Where three wires leave a small servo's metal housing, something must close the opening, keep its edges off the insulation and pass a 10 N tug on the lead to the housing instead of the solder joints. The wires are 1.1 mm thick, side by side at 1.15 mm pitch; measured from their centreline and the housing's outer face, the wall is 0.7 mm thick with a notch 4.6 mm wide, from 1.1 mm below to a flat lid 4.65 mm above, and inside a circuit board ends 1.6 mm from the outer face with its underside 1.15 mm above the centreline. The well behind the wall has its corners cut off and rounded to leave screw posts: it is 6.8 mm wide at 1.5 mm from the outer face and narrows to 3.9 mm at the wall. Nothing may stand out past the housing, which is used indoors and holds some gear grease; plan for 10,000 a year.

Rubber can fill the notch and grip the wires at once, and NBR stands the grease. The plug is 4.6 mm wide, like the notch, and ends flush with the outer face. It is 0.2 mm taller than the notch, so the lid squeezes it tight.

A tug is taken by a flange inside the wall. It is 0.8 mm thick, laps 0.7 mm below the notch, and fills the well's cut corners: at its back it is 6.8 mm wide, 1.1 mm more than the notch on both sides, and the corners' slopes hold it there. That leaves 0.1 mm to the board's end. A short sleeve, 2.2 mm high, reaches on under the board and gives more length for bonding to the lead.

The wires share one flat slot, 3.4 × 1.1 mm, which takes a single blade in the mould where three holes would need three thin pins. The mould parts behind the flange, and the blade stands on its core half.

The part in OpenSCAD (millimetres):

```openscad
// Grommet. Fills the notch, flush with the case; X runs outward along the lead's axis, from the case's middle, 11.5 mm inside its outer face.

$fn = 96;

CASE_L = 23;
LOWER_SEAM_Z = 8;
// electronics bay
BAY_W = 10.2;
BAY_X0 = 1.4;
BAY_X1 = 10.8;
BAY_CORNER = 2.5;
BAY_R = 1.6;
// the lead leaves low, so that the servo tilts into its cut-out lead first
NOTCH_W = 4.6;
NOTCH_Z = 2.25;
LEAD_D = 1.1;
LEAD_PITCH = 1.15;
// the grommet is bonded on the lead; its flange hands a pull to the case
SLEEVE_X = 9.3;
SLEEVE_H = 2.2;
FLANGE_X = 10;
FLANGE_LAP = 0.7;
LEAD_Z = NOTCH_Z + SLEEVE_H / 2;
GROMMET_SQUEEZE = 0.2;
eps = 0.01;

// The electronics bay, its far corners cut off to leave the screw posts.
module bay_outline() {
    y = BAY_W / 2;
    cut = BAY_CORNER;
    offset(r = BAY_R) offset(delta = -BAY_R)
        polygon([
            [BAY_X0, -y], [BAY_X1 - cut, -y], [BAY_X1, cut - y],
            [BAY_X1, y - cut], [BAY_X1 - cut, y], [BAY_X0, y]
        ]);
}

module lead_slot() {
    hull()
        for (x = [-LEAD_PITCH, LEAD_PITCH])
            translate([x, 0]) circle(d = LEAD_D);
}

foot = -SLEEVE_H / 2;
top = LOWER_SEAM_Z - LEAD_Z;

difference() {
    union() {
        // the flange lies against the well's end
        translate([0, 0, foot - FLANGE_LAP])
            linear_extrude(top - foot + FLANGE_LAP + GROMMET_SQUEEZE)
                intersection() {
                    bay_outline();
                    translate([FLANGE_X, -BAY_W / 2]) square(BAY_W);
                }
        translate([FLANGE_X, -NOTCH_W / 2, foot])
            cube([CASE_L / 2 - FLANGE_X, NOTCH_W, top - foot + GROMMET_SQUEEZE]);
        translate([SLEEVE_X, -NOTCH_W / 2, foot])
            cube([FLANGE_X - SLEEVE_X + eps, NOTCH_W, SLEEVE_H]);
    }
    rotate([90, 0, 90]) linear_extrude(CASE_L) lead_slot();
}
```
